A welding torch lies with its 30 mm shank, 37 mm long, in a half-round seat on a robot. This piece closes over the other half, and is taken off whenever the torch is changed. From the shank's axis and the seat's mid length, the seat's face lies 0.5 mm short of the axis and has four M4 threads, 11 mm deep, at ±19 mm across and ±10 mm along; the seat is 48 mm wide and 38 mm long. If the nozzle strikes something, 100 N can act 223 mm from the shank's middle and try to lever the torch out. It works close to the arc, and people may brush against it. Fifty a year will do.

The cap has to press evenly on the shank and not bend, so it is a solid piece of 6061-T6, milled to 23.5 x 48 x 38 mm. A bent strap would be lighter but would grip on two lines only.

Its face begins 0.5 mm beyond the shank's axis. With the seat's own 0.5 mm that leaves a 1 mm gap, so all the screw force goes into the shank. Over the bore 9 mm of metal remains.

In a knock the moment about the seat's far edge is 100 x (0.223 + 0.019) = 24 N·m. On the outer pair of screws, 29 mm from that edge, it pulls with 830 N, or 415 N a screw, which M4 screws carry easily.

Counterbores of 7.5 mm, 4.5 mm deep, sink the heads. From there an M4 x 30 screw reaches 10 mm into the seat's threads. The two outer edges along the torch have 1 mm chamfers, to spare people and the hose. They begin 23 mm from the middle and the counterbores reach 22.75 mm, which leaves the counterbores whole. Chamfers of 4 mm would begin at 20 mm and cut into them, and the screw heads would stand over 1 mm proud of the chamfers, between sharp rims. The outer edges at the cap's two ends are broken by 0.5 mm.

The model, in build123d:

```python
"""Torch clamp cap. The shank's axis is at x = 104, y = 0, and x points away from the seat; z runs along the shank from one end of the seat, whose mid length is at z = 19."""

import math
from dataclasses import dataclass
from build123d import *

CLEARANCE = {2: 2.4, 2.5: 2.9, 3: 3.4, 4: 4.5, 5: 5.5, 6: 6.6, 8: 9, 10: 11}
CORNERS = ((-1, -1), (1, -1), (1, 1), (-1, 1))
TORCH_X = 104
BLOCK_FRONT = 128
BLOCK_W = 48
BLOCK_L = 38
BLOCK_GAP = 1
BLOCK_CAP_SCREWS = (38, 20)
TORCH_SHANK = 30
BLOCK_EDGE, BLOCK_CAP_EDGE, BLOCK_CAP_END = 1, 1, 0.5  # the cap's chamfers along the torch stay clear of its counterbores


def facing(way, *points):
    return [Plane(p, z_dir=way).location for p in points]


def broken(points):
    """The corners of a section; (r, z, c) is chamfered by c."""
    out = []
    for before, p, after in zip(points[-1:] + points[:-1], points, points[1:] + points[:1]):
        if len(p) == 2:
            out.append(p)
        else:
            out += [tuple(p[i] + (q[i] - p[i]) * p[2] / math.dist(p[:2], q[:2]) for i in (0, 1)) for q in (before, after)]
    return out


def spun(points, mode=Mode.ADD):
    """Revolves a section (r, z) about z."""
    with BuildSketch(Plane.XZ) as section:
        Polygon(*broken(list(points)), align=None)
    return revolve(section.sketch, Axis.Z, mode=mode)


def revolved(points):
    with BuildPart() as part:
        spun(points)
    return part.part


@dataclass
class Drilling:
    """Like holes. Each place lies on the face, with z pointing out of it; depth is that of the full diameter."""
    places: list
    d: float
    depth: float
    tap: float = 0
    tap_depth: float = 0
    pitch: float = 0
    sink: float = 0
    counterbore: tuple = ()
    ream: bool = False

    def section(h):
        r, mouth = (h.tap or h.d) / 2, [((h.tap or h.d) / 2, 1)]
        if h.sink:
            mouth = [(h.sink / 2 + 1, 1), (r, r - h.sink / 2)]
        if h.counterbore:
            mouth = [(h.counterbore[0] / 2, 1), (h.counterbore[0] / 2, -h.counterbore[1]), (r, -h.counterbore[1])]
        thread = [(r, -h.tap_depth), (h.d / 2, -h.tap_depth)] if h.tap else []
        return [(0, 1), *mouth, *thread, (h.d / 2, -h.depth), (0, -h.depth - 0.3 * h.d)]


def cleared(places, screw, depth, **mouth):
    return Drilling(places, CLEARANCE[screw], depth + 0.5, **mouth)


def drill(holes):
    for pattern in holes:
        tool = revolved(pattern.section())
        with Locations(*pattern.places):
            add(tool, mode=Mode.SUBTRACT)


def block_cap_screws(x):
    return facing((1, 0, 0), *((x, i * BLOCK_CAP_SCREWS[0] / 2, (BLOCK_L + j * BLOCK_CAP_SCREWS[1]) / 2) for i, j in CORNERS))


def clamp_outline(x0, x1):
    """Either half of the torch clamp, seen along the torch."""
    with BuildSketch() as outline:
        with Locations(((x0 + x1) / 2, 0)):
            Rectangle(x1 - x0, BLOCK_W)
        end, edge = (0, BLOCK_EDGE) if x0 < TORCH_X else (-1, BLOCK_CAP_EDGE)
        chamfer(outline.vertices().group_by(Axis.X)[end], edge)
        with Locations((TORCH_X, 0)):
            Circle(TORCH_SHANK / 2, mode=Mode.SUBTRACT)
    return outline.sketch


def block_cap_holes():
    return [cleared(block_cap_screws(BLOCK_FRONT), 4, BLOCK_FRONT - TORCH_X, counterbore=(7.5, 4.5))]


with BuildPart() as cap:
    extrude(clamp_outline(TORCH_X + BLOCK_GAP / 2, BLOCK_FRONT), BLOCK_L)
    # the outer edges at both ends; those of the bore and of the face toward the seat stay as they are
    chamfer([e for f in cap.faces().filter_by(Axis.Z) for e in f.edges().filter_by(GeomType.LINE) if e.center().X > TORCH_X + BLOCK_GAP], BLOCK_CAP_END)
    drill(block_cap_holes())

result = cap.part
```
